Please design the removable cover over the battery bay of a hand-launched glider; we build 60 a year. Measure y aft from the wing's leading edge and z up from the belly, in mm.

The opening's edge, seen from the side, runs through (-196, 76), (-187, 65.5), (-170, 57.5), (-145, 53), (-105, 52.5), (-65, 57.5), (-30, 65.5) and (-1, 74). Behind that, the cover lies over the wing's nose, whose surface passes (0, 74), (6, 80.5) and (20.5, 86).

Outside, it must continue the pod. At y = -200, -150, -90, -25 and 25 the pod's top is at 72, 79, 85, 87.5 and 87. Its half width is 25.5, 28, 29.5, 29.5 and 29, greatest between z = 39 and 44. A hook and a catch will be bonded inside. It sees sun, wind and daily handling, but carries no flight load.

The cover has a double curve, carries almost nothing and comes off at every battery change. One thin shell suits that, so I vacuum-form it from PETG, which is tough enough for daily handling. A forming mould also costs little enough for 60 a year.

The wall is 0.85 mm. The outside follows the pod's own sections, so the cover sits flush. The opening's lowest point is near z = 52, while the pod is widest at 44 or lower. The sides therefore lean inward all the way up, and the shell lifts straight off its mould.

The edge is trimmed 0.3 mm above the sill, so that it doesn't bind. From the wing's nose it stands off 1 mm at the leading edge, narrowing to 0.3 mm at the crown. At the rear it runs up over the wing until it meets the pod's crown, near y = 24. The cover ends up about 217 mm long and 57 mm wide. The inside is left plain, which gives hook and catch a clean surface for glue.

CAD program (build123d, mm):

```python
"""Canopy."""

import math
from bisect import bisect
from functools import cache
from itertools import accumulate
from build123d import *

POD = [  # y, belly, top, half width, fullness of the upper half (2 is an ellipse)
    (-264, 17, 63, 21, 2.7), (-200, 7, 72, 25.5, 2.6), (-150, 2, 79, 28, 2.4), (-90, 0, 85, 29.5, 2.2), (-25, 0, 87.5, 29.5, 2),
    (25, 0, 87, 29, 2), (100, 2, 85, 28.5, 2.6), (160, 10, 81, 25.5, 2.7), (210, 22, 70.5, 20.5, 2.7), (260, 30, 69.5, 17, 2.6),
    (380, 34.5, 69, 13.5, 2.5), (540, 40.5, 69, 10.5, 2.5), (660, 45, 69, 9, 2.5), (811, 48, 68, 8.5, 2.5),
]
BELLY_FULLNESS = 2.7
SEAM = 0.09  # half of the glue line between two formed halves
DRAFT = 2
CANOPY_SILL = [(-196, 76), (-187, 65.5), (-170, 57.5), (-145, 53), (-105, 52.5), (-65, 57.5), (-30, 65.5), (-1, 74)]  # y, z
CANOPY_WALL, CANOPY_GAP = 0.85, 0.3
SADDLE_END = 222
WING_Z = 70
CHORD = 210
WEDGE_ANGLE, WEDGE_APEX = 10, 217  # the rear of the upper side is one plane from tip to tip
WING_THICK, CREST, WEDGE_START, FLAT_START = 21, 66, 135, 26  # aerofoil at the root
SPLIT_NOSE, SPLIT_TAIL = 4, 0.5  # heights of the plane where the skins meet


def tan(degrees):
    return math.tan(math.radians(degrees))


@cache
def pod_row(y):
    """Belly, top, half width and fullness at y, on curves through POD that never overshoot."""
    k = min(max(bisect([row[0] for row in POD], y) - 1, 0), len(POD) - 2)
    step = POD[k + 1][0] - POD[k][0]
    t, row = (y - POD[k][0]) / step, []
    for column in (1, 2, 3, 4):
        rates = [(b[column] - a[column]) / (b[0] - a[0]) for a, b in zip(POD, POD[1:])]
        slopes = [rates[0], *(2 * p * q / (p + q) if p * q > 0 else 0 for p, q in zip(rates, rates[1:])), rates[-1]]
        row.append((1 + 2 * t) * (1 - t) ** 2 * POD[k][column] + t * (1 - t) ** 2 * step * slopes[k]
                   + t * t * (3 - 2 * t) * POD[k + 1][column] + t * t * (t - 1) * step * slopes[k + 1])
    return row


def pod_point(y, angle, inset=0):
    """(x, z) on the pod's section, at an angle from the top toward +X. The halves lean in from the seam by their draft."""
    belly, top, half, fullness = pod_row(y)
    across, up = math.sin(math.radians(angle)), math.cos(math.radians(angle))
    power = 2 / (fullness if up > 0 else BELLY_FULLNESS)
    x = (half - inset) * math.copysign(abs(across) ** power, across)
    high = (top - belly) / 2 - inset - abs(x) * tan(DRAFT)
    return x, (top + belly) / 2 + high * math.copysign(abs(up) ** power, up)


def pod_points(y, inset, start, end, count, relief=0):
    """Points at even steps along the section, from one angle to another. relief: further in at the top, the sides and the belly."""
    fine = [pod_point(y, angle, inset + relief * math.cos(math.radians(2 * angle)) ** 4) for angle in [start + (end - start) * k / 600 for k in range(601)]]
    run = [0, *accumulate(math.dist(a, b) for a, b in zip(fine, fine[1:]))]
    points = [fine[0]]
    for k in range(1, count):
        i = bisect(run, s := run[-1] * k / count) - 1
        points.append(tuple(a + (b - a) * (s - run[i]) / (run[i + 1] - run[i]) for a, b in zip(fine[i], fine[i + 1])))
    return points + [fine[-1]]


@cache
def pod(inset=0, start=0, end=180, front=POD[0][0], rear=POD[-1][0]):
    """The pod and boom between two angles, closed by a flat face: the left half, or from -90 to 90 the upper half."""
    count, wires = max(round((rear - front) / 27), 3), []
    for k in range(count + 1):
        y = front + (rear - front) * k / count
        points = [Vector(x, y, z) for x, z in pod_points(y, inset, start, end, 14)]
        wires.append(Wire([Edge.make_spline(points, parameters=list(range(15))), Edge.make_line(points[-1], points[0])]))
    return Solid.make_loft(wires)


def wedge_top(y):
    return (WEDGE_APEX - y) * tan(WEDGE_ANGLE)


def split_height(y):
    return SPLIT_NOSE + (SPLIT_TAIL - SPLIT_NOSE) * y / CHORD


def foil_poles(nose, top=0, bottom=0):
    """Bezier poles (y, z) of the aerofoil that starts at y = nose: up to the crest, on to the wedge, and under the nose. top, bottom: how far inside the skin."""
    s, y0, z0 = (WEDGE_APEX - nose) / WEDGE_APEX, nose + max(top, bottom), split_height(nose)
    crest, wedge, lead = (nose + CREST * s, WING_THICK * s - top), nose + WEDGE_START * s, nose + (WEDGE_START - 23) * s
    return ([(y0, z0), (y0 + 0.7 * s, 13 * s - 0.6 * top), (nose + 32 * s, crest[1]), crest],
            [crest, (crest[0] + 26 * s, crest[1]), (lead, wedge_top(lead) - top), (wedge, wedge_top(wedge) - top)],
            [(y0, z0), (y0 + 0.25 * s, 1.2 * s + 0.6 * bottom), (nose + 8 * s, bottom), (nose + FLAT_START * s, bottom)])


def sill_profile(gap, canopy):
    """Side view of what is cut from the fuselage for canopy and wing; or, moved up by gap, of what is left as the canopy."""
    sill = [Vector(0, y, z + gap) for y, z in CANOPY_SILL]
    if canopy:
        rise = foil_poles(0, -gap, -gap)[0]
        edge = Edge.make_bezier(sill[-1], *[(0, y, WING_Z + z) for y, z in rise[1:]])
        rest = [edge @ 1, (0, CREST, 120)]
    else:
        edge = Edge.make_bezier(sill[-1], (0, 1, WING_Z + 0.6), (0, 8, WING_Z - SEAM), (0, FLAT_START, WING_Z - SEAM))
        rest = [edge @ 1, (0, SADDLE_END, WING_Z - SEAM), (0, SADDLE_END, 120)]
    return Face(Wire([Edge.make_spline(sill), edge, *Wire.make_polygon([*rest, (0, sill[0].Y, 120), sill[0]], close=False).edges()]))


def canopy_form(inset=0):
    return pod(inset, -90, 90, CANOPY_SILL[0][0] - 8, FLAT_START + 14)


with BuildPart() as canopy:
    add(canopy_form())
    extrude(sill_profile(CANOPY_GAP, True), amount=50, both=True, mode=Mode.INTERSECT)
    add(canopy_form(CANOPY_WALL), mode=Mode.SUBTRACT)

result = canopy.part
```
